The intermediate shaft of a robot's belt drive hangs on this plate, which slides to tension a belt and is then clamped. Datum: the shaft's axis in mid-travel, on the posts' top face; mm.
- Posts: M4 threads at (−57, −20), (−57, 8), (60, −28) and (60, 8).
- Travel: 1.5 either way, along −12° from x.
- Tensioner: a 10 mm peg turning about a post at (57.7, −12.3), with a throw of 1.5.
- Bearing housing: 47 across, passing through the plate, with a flange 66 across and 4.2 thick on top, and four M4 x 10 screws on a 57 circle at 45°.
- Load: a belt pull of 500 N along the travel, 37.5 above the posts.
- Needed: 3,000 a year, for dry indoor use.

Everything here is a hole or a slot in one plane, so the plate is laser cut from 4.76 mm S235, tapped and zinc plated.

Four slots, 4.5 mm wide with 3 mm of travel, point along −12° and guide the plate on its clamp screws. The tensioner's slot lies across that line: the peg can swing sideways in it, but along the pull it has only 0.2 mm of play, so turning the peg moves the plate.

The housing's flange bolts into four threads in the plate itself, nearly seven turns deep, which saves nuts underneath. The hole for its body is 47.2 mm.

The pull's height gives 500 × 37.5 = 19 N m of tilt, or about 160 N at each pair of posts. Beyond the flange the 50 mm wide plate then bends with about 20 MPa. The outline is a rounded rectangle, 133 x 50 mm, with a 33 mm radius round the housing.

The part in FreeCAD (millimetres):

```python
"""Idler plate."""

import math
import FreeCAD as App
import Part
from FreeCAD import Vector


def polar(r, angle, about=(0, 0)):
    return about[0] + r * math.cos(math.radians(angle)), about[1] + r * math.sin(math.radians(angle))


def circle(d, count, start=0, about=(0, 0)):
    return [polar(d / 2, start + 360 * k / count, about) for k in range(count)]


CLEAR = {3: 3.4, 4: 4.5, 5: 5.5, 6: 6.6, 8: 9}
PLATE = 4.76
IDLER_WAY = -12
SLOT_TRAVEL = 3
IDLER_SLOTS, IDLER_PLATE, IDLER_PLATE_R = [(-57, -20), (-57, 8), (60, -28), (60, 8)], (-65, 68, -35, 15), 33
ECCENTRIC_SLOT = polar(59, IDLER_WAY)
ECCENTRIC = [(10, 0, 5), (16, 5, 12.5)]
IDLER_BODY = 47
IDLER_SCREWS = circle(57, 4, 45)


def slot(travel, d, at, angle):
    h, r = travel / 2, d / 2
    outline = Part.Wire([
        Part.LineSegment(Vector(-h, -r, 0), Vector(h, -r, 0)).toShape(),
        Part.Arc(Vector(h, -r, 0), Vector(h + r, 0, 0), Vector(h, r, 0)).toShape(),
        Part.LineSegment(Vector(h, r, 0), Vector(-h, r, 0)).toShape(),
        Part.Arc(Vector(-h, r, 0), Vector(-h - r, 0, 0), Vector(-h, -r, 0)).toShape(),
    ])
    cutter = Part.Face(outline).extrude(Vector(0, 0, PLATE + 2))
    cutter.Placement = App.Placement(Vector(at[0], at[1], -1), App.Rotation(Vector(0, 0, 1), angle))
    return cutter


front, back, near, far = IDLER_PLATE
plate = Part.makeBox(back - front, far - near, PLATE, Vector(front, near, 0))
plate = plate.fuse(Part.makeCylinder(IDLER_PLATE_R, PLATE)).removeSplitter()
corners = [e for e in plate.Edges if abs(e.CenterOfMass.z - PLATE / 2) < 0.01]
plate = plate.makeFillet(6, corners)

cutters = [Part.makeCylinder(IDLER_BODY / 2 + 0.1, PLATE + 2, Vector(0, 0, -1))]
cutters += [slot(SLOT_TRAVEL, CLEAR[4], at, IDLER_WAY) for at in IDLER_SLOTS]
cutters.append(slot(SLOT_TRAVEL, ECCENTRIC[0][0] + 0.2, ECCENTRIC_SLOT, IDLER_WAY + 90))
cutters += [Part.makeCylinder(4 / 2, PLATE + 2, Vector(x, y, -1)) for x, y in IDLER_SCREWS]
plate = plate.cut(cutters)

result = plate
Part.show(result)
```
